Please design the planet carrier for the fast stage of a small gearbox. It collects the force of three planets and turns the next stage's sun.

Take the rear face as zero. Three planet pins enter from there, 120° apart and 14.4 mm from the axis, with press shanks 5.03 mm in diameter and 3.8 mm long. Their shoulders stop on the rear face. The sun enters from the front on a spline: 28 teeth, module 0.6, 20°, shifted out by 0.4 module, thinned by 0.02 mm and topped to 17.63 mm. The sun's full teeth lie ahead of the spline and need a face to stop on.

At peak the carrier passes on 22 N m. Each pin then takes 510 N, acting 4.6 mm behind the rear face. The next stage's parts begin 4.4 mm ahead of zero, and the ring gear around has a bore of 48.96 mm. It runs in grease at up to 500 rpm. 3,000 a year.

The pins overhang, so the grip in their holes settles material and thickness. With chamfers taken off, about 3.3 mm of each shank holds. 510 N acts 6.45 mm from the middle of that length, which puts about 390 MPa on the hole's edge. 6061 aluminium would yield; tempered 42CrMo4 does not. I use 4 mm of the 4.4 available.

A disc of 38 mm leaves 2.1 mm of steel outside the 5 mm pin holes and clears the ring gear by more than 5 mm all round.

The bore is an internal spline, 0.02 mm tight on the sun's flanks and 0.03 on its tips, but clear of its roots, so the tips centre it. A 0.5 mm lead-in at the front guides the sun. The pin holes have 0.2 mm chamfers at the rear, where the pins enter.

The disc is turned from heat-treated bar and broached. The three holes are reamed in one setting to keep their spacing. No hardening follows that could move them.

CAD program (build123d, mm):

```python
"""Input carrier."""

import math
from build123d import *

FLANK_GRIP = 0.02  # a key or spline over its seat
LEAD_IN = 0.5
EDGE = 0.3
MODULE, PRESSURE_ANGLE, SHIFT, BACKLASH = 0.6, 20, 0.4, 0.02  # suns shifted out, planets and ring in
SUN1_TEETH = 12
PLANET1_TEETH = 36
PLANETS1 = 3
SUN2_TEETH = 28
ORBIT1 = MODULE * (SUN1_TEETH + PLANET1_TEETH) / 2
PIN1_HOLE = 5
PIN_EDGE = 0.2
CARRIER1_D = 38
CARRIER1_T = 4
SPLINE_D = 17.6
UP, DOWN = (Align.CENTER, Align.CENTER, Align.MIN), (Align.CENTER, Align.CENTER, Align.MAX)


def turned(point, angle):
    c, s = math.cos(math.radians(angle)), math.sin(math.radians(angle))
    return (point[0] * c - point[1] * s, point[0] * s + point[1] * c)


def pattern(point, count):
    return [turned(point, 360 * k / count) for k in range(count)]


PINS1 = pattern((ORBIT1, 0), PLANETS1)


def chamfered(outer, inner=None):
    """The corners (radius, z) of a turned section, outside and inside, with their chamfers."""
    inner = inner or [(0, outer[0][1]), (0, outer[-1][1])]
    ring = [(p[0] / 2, p[1], p[2] if len(p) > 2 else 0) for p in outer + inner[::-1]]
    corners = []
    for k, (r, z, size) in enumerate(ring):
        ways = [Vector(q[0] - r, q[1] - z).normalized() * size for q in (ring[k - 1], ring[(k + 1) % len(ring)])] if size else [Vector(0, 0)]
        corners.append([(r + way.X, z + way.Y) for way in ways])
    return sum(corners[: len(outer)], []), sum(corners[len(outer) :], [])[::-1]


def section(outer, inner=None):
    outside, inside = chamfered(outer, inner)
    with BuildSketch(Plane.XZ) as sketch:
        Polygon(*outside, *inside[::-1], align=None)
    return sketch.sketch


def plain(d, length, edge=EDGE):
    return [(d, 0, edge), (d, length, edge)]


def gear_flank(teeth, shift, tip, root, thinner):
    """Radius and half tooth angle at the root, and at the foot, middle and tip of the involute."""
    alpha = math.radians(PRESSURE_ANGLE)
    base = MODULE * teeth / 2 * math.cos(alpha)
    at_pitch = (MODULE * (math.pi / 2 + 2 * shift * math.tan(alpha)) - thinner) / (MODULE * teeth) + math.tan(alpha) - alpha
    foot = max(base, root)
    half = lambda r: math.degrees(at_pitch - math.tan(math.acos(base / r)) + math.acos(base / r))
    return [(root, half(foot)), *[(r, half(r)) for r in (foot, (foot + tip) / 2, tip)]]


def gear_outline(teeth, shift, addendum=1, dedendum=1.25, thinner=BACKLASH):
    """Involute teeth, the first on +x."""
    pitch_r = MODULE * (teeth / 2 + shift)
    root, foot, middle, tip = gear_flank(teeth, shift, pitch_r + addendum * MODULE, pitch_r - dedendum * MODULE, thinner)
    step, edges = 360 / teeth, []
    for k in range(teeth):
        at = lambda p, side, more=0: turned((p[0], 0), k * step + side * p[1] + more)
        for side in (-1, 1):
            edges.append(Edge.make_three_point_arc(at(foot, side), at(middle, side), at(tip, side)))
            if foot[0] > root[0]:
                edges.append(Edge.make_line(at(root, side), at(foot, side)))
        edges.append(Edge.make_three_point_arc(at(tip, -1), at(tip, 0), at(tip, 1)))
        edges.append(Edge.make_three_point_arc(at(root, 1), at(root, 0, step / 2), at(root, -1, step)))
    with BuildSketch() as sketch:
        make_face(edges)
    return sketch.sketch


def tip_d(teeth, shift):
    return MODULE * (teeth + 2 + 2 * shift)


def spline_void():
    """Tight on the sun's flanks and on its topped tips, clear of its roots."""
    addendum = (SPLINE_D - tip_d(SUN2_TEETH, SHIFT)) / (2 * MODULE) + 1
    return gear_outline(SUN2_TEETH, SHIFT, addendum=addendum, dedendum=1, thinner=BACKLASH + FLANK_GRIP)


CARRIER1_OUT = plain(CARRIER1_D, CARRIER1_T)
SPLINE_BORE = tip_d(SUN2_TEETH, SHIFT) - 4 * MODULE

with BuildPart() as carrier:
    revolve(section(CARRIER1_OUT), Axis.Z)
    extrude(spline_void(), amount=CARRIER1_T, mode=Mode.SUBTRACT)
    with Locations((0, 0, CARRIER1_T)):
        Cone(SPLINE_BORE / 2 - LEAD_IN, SPLINE_BORE / 2 + LEAD_IN, 2 * LEAD_IN, align=DOWN, mode=Mode.SUBTRACT)
    with Locations(*PINS1):
        Cylinder(PIN1_HOLE / 2, CARRIER1_T, align=UP, mode=Mode.SUBTRACT)
        Cone(PIN1_HOLE / 2 + PIN_EDGE, PIN1_HOLE / 2, PIN_EDGE, align=UP, mode=Mode.SUBTRACT)

result = carrier.part
```
